A blind rivet arrives standing on its head, body up and mandrel hanging down, and must leave upside down. Your part sits on a small rotary actuator, takes the rivet and turns it 180° in half a second.

Datum: the centre of the actuator's round table, 36 across, with a level axis.
- Table: two M3 threads, 12 either side of the centre, level.
- Rivet: upright, 21.35 out from the table's face and 7 to one side of the axis. Its head, 13 across, stands on a surface 19.55 below the axis. The body is 6.4 across and 10 to 14 long.
- A slide pushes the rivet in, straight toward the table, with up to 60 N.

After the turn the rivet must stand upright within a fraction of a millimetre, held without power, until a tool draws it out along its axis. Aluminium rivets with steel mandrels, dry air, 100 parts a year.

Holding without power calls for a spring grip, so I let two fingers be the springs and print them with their flange in PA12. Milled metal fingers of this size would be stiff and would need a separate spring.

The gap between them is 4.6. A 6.4 body spreads each by 0.9 on its way in. A finger 2.6 thick and 9 high then bends with about 7 N and 13 MPa at its root (E = 1600 MPa, 20.5 long). Flared tips keep the push well under 60 N.

Opposed notches of 120° then catch the body. They are 0.35 too tight on each side, so the fingers keep pressing, at about 3.6 N each, centre the rivet and hold it upright along their 9 mm height.

The fingers reach from 7 to 16 below the axis. That grips the body and leaves 3.5 over the surface for the head. Two 3.4 holes take the table's screws.

The part in build123d (millimetres):

```python
"""Fork. The rivet's body spreads two fingers, whose 120 degree notches then centre it and stand it upright. Origin on the table; +X points down."""

import math
from build123d import *

PITCH = {2.5: 0.45, 3: 0.5, 4: 0.7, 5: 0.8, 6: 1, 8: 1.25, 10: 1.5, 12: 1.75}
CLEAR = {2.5: 2.9, 3: 3.4, 4: 4.5, 5: 5.5, 6: 6.6, 8: 9, 10: 11}
ADD, CUT = Mode.ADD, Mode.SUBTRACT
DOWN = (0, 0, -1)


def grid(xs, ys, z):
    return [(x, y, z) for x in xs for y in ys]


def both(v, middle=0):
    return middle - v, middle + v


def outline(*corners):
    """A closed sketch through corners (u, v) or (u, v, radius)."""
    points, turns = [Vector(c[0], c[1]) for c in corners], []
    for k, (p, c) in enumerate(zip(points, corners)):
        if len(c) < 3 or not c[2]:
            turns.append((p, None, p))
            continue
        a, b = (points[k - 1] - p).normalized(), (points[(k + 1) % len(points)] - p).normalized()
        half = math.radians(a.get_angle(b)) / 2
        leg = c[2] / math.tan(half)
        turns.append((p + a * leg, p + (a + b).normalized() * (c[2] / math.sin(half) - c[2]), p + b * leg))
    with BuildSketch() as sketch:
        with BuildLine():
            for (start, middle, end), (following, _, _) in zip(turns, turns[1:] + turns[:1]):
                if middle is not None:
                    ThreePointArc(start, middle, end)
                if (following - end).length > 1e-6:
                    Line(end, following)
        make_face()
    return sketch.sketch


def chamfered(corners):
    """Corners (u, v, size) become chamfers."""
    points, out = [Vector(c[0], c[1]) for c in corners], []
    for k, (p, c) in enumerate(zip(points, corners)):
        sides = (points[k - 1], points[(k + 1) % len(points)])
        out += [tuple(p + (q - p).normalized() * c[2])[:2] for q in sides] if len(c) > 2 else [c]
    return out


def spun(*corners, at=Location(), mode=ADD):
    """Revolves the half section (r, z) or (r, z, chamfer) about the Z of at."""
    revolve(at * (Plane.XZ * outline(*chamfered(corners))), Axis.Z.located(at), mode=mode)


def tube(bore, d, z0, z1, edge=0, **how):
    eased = (edge,) if edge else ()
    inner = eased if bore else ()
    spun((bore / 2, z0, *inner), (d / 2, z0, *eased), (d / 2, z1, *eased), (bore / 2, z1, *inner), **how)


def prism(sketch, start, end, plane=Plane.XY, mode=ADD):
    """Extrudes a sketch between two heights over a plane."""
    extrude(plane.offset(start) * sketch, end - start, dir=plane.z_dir, mode=mode)


def oblong(us, vs, r=0):
    return outline((us[0], vs[0], r), (us[1], vs[0], r), (us[1], vs[1], r), (us[0], vs[1], r))


def block(xs, ys, zs, r=0, mode=ADD):
    prism(oblong(xs, ys, r), *zs, mode=mode)


def aimed(spot, way):
    """A place whose Z points that way."""
    return Plane(spot, z_dir=way).location


def holes(part, spots, way, d, depth, tap=False, blind=False, ream=False, counterbore=None, countersink=0, fine=0):
    """Drills at each spot. A tapped hole is drawn at its major diameter; a blind one goes on to the drill's point."""
    pitch = (fine or PITCH[d]) if tap else 0
    core = round(d - pitch + 0.01, 1) if tap else d
    drilled = depth + (1.5 * pitch + 0.2 if tap and blind else 0)
    section = [(0, 0)]
    if counterbore:
        section += [(counterbore[0] / 2, 0), (counterbore[0] / 2, -counterbore[1]), (d / 2, -counterbore[1])]
    else:
        section += [(countersink / 2, 0), (d / 2, (d - countersink) / 2)] if countersink else [(d / 2, 0)]
    section += [(d / 2, -depth)] + ([(core / 2, -depth), (core / 2, -drilled)] if drilled > depth else [])
    cutter = Solid.revolve((Plane.XZ * outline(*section, (0, -drilled - 0.3 * core * blind))).face(), 360, Axis.Z)
    with Locations(*[aimed(spot, -Vector(way)) for spot in spots]):
        add(cutter, mode=CUT)
    row = dict(spots=[tuple(s) for s in spots], way=tuple(way), d=d, pitch=pitch, core=core, depth=depth, drilled=drilled, tap=tap, blind=blind, ream=ream, counterbore=counterbore, countersink=countersink)
    part.holes = [*getattr(part, "holes", []), row]


def finished(part):
    """The solid, with its hole table and its threads."""
    solid = part.part
    solid.holes = getattr(part, "holes", [])
    solid.threads = getattr(part, "threads", []) + [
        {"male": False, "d": row["d"], "pitch": row["pitch"], "from": list(spot), "to": list(Vector(spot) + Vector(row["way"]) * row["depth"])}
        for row in solid.holes if row["tap"] for spot in row["spots"]]
    return solid


BOWL_X = -242
BOWL_R = 165
TRACK_X = BOWL_X - BOWL_R + 12
TRANSFER = 30
TURNER_X = (-505, -452)
TABLE_D = 36
TABLE_T = 6
TABLE_HOLES = 12
TURNER_OFF = 7  # from the actuator's axis sideways to the rivet: more than half the head, so that the whole head rises off its surface as it turns
RIVET_D, FORK_GRIP, FORK_T, FORK_DROP, FORK_GAP, FINGER_T = 6.4, 0.35, 3, (7, 16), 4.6, 2.6
PICK_UP_X = TRACK_X - TRANSFER + 0.35  # 0.35 short of the slide's full stroke, so that the slide, for all its play, pushes the rivet right into the notches

reach, land, back = PICK_UP_X - TURNER_X[1] - TABLE_T, FORK_GAP / 2, FORK_GAP / 2 + FINGER_T
apex = RIVET_D / math.sqrt(3) - FORK_GRIP
half = (apex - land) * math.sqrt(3)
finger = [(land, FORK_T), (back, FORK_T), (back, reach + 7), (back - 0.8, reach + 7), (land, reach + half + 0.6), (land, reach + half), (apex, reach), (land, reach - half)]
with BuildPart() as part:
    tube(0, TABLE_D - 2, 0, FORK_T)
    block(FORK_DROP, both(back, -TURNER_OFF), (0, FORK_T))
    for side in (1, -1):
        prism(outline(*[(side * y - TURNER_OFF, z) for y, z in finger]), *FORK_DROP, Plane.YZ)
    holes(part, grid([0], both(TABLE_HOLES), FORK_T), DOWN, CLEAR[3], FORK_T)

result = finished(part)
```
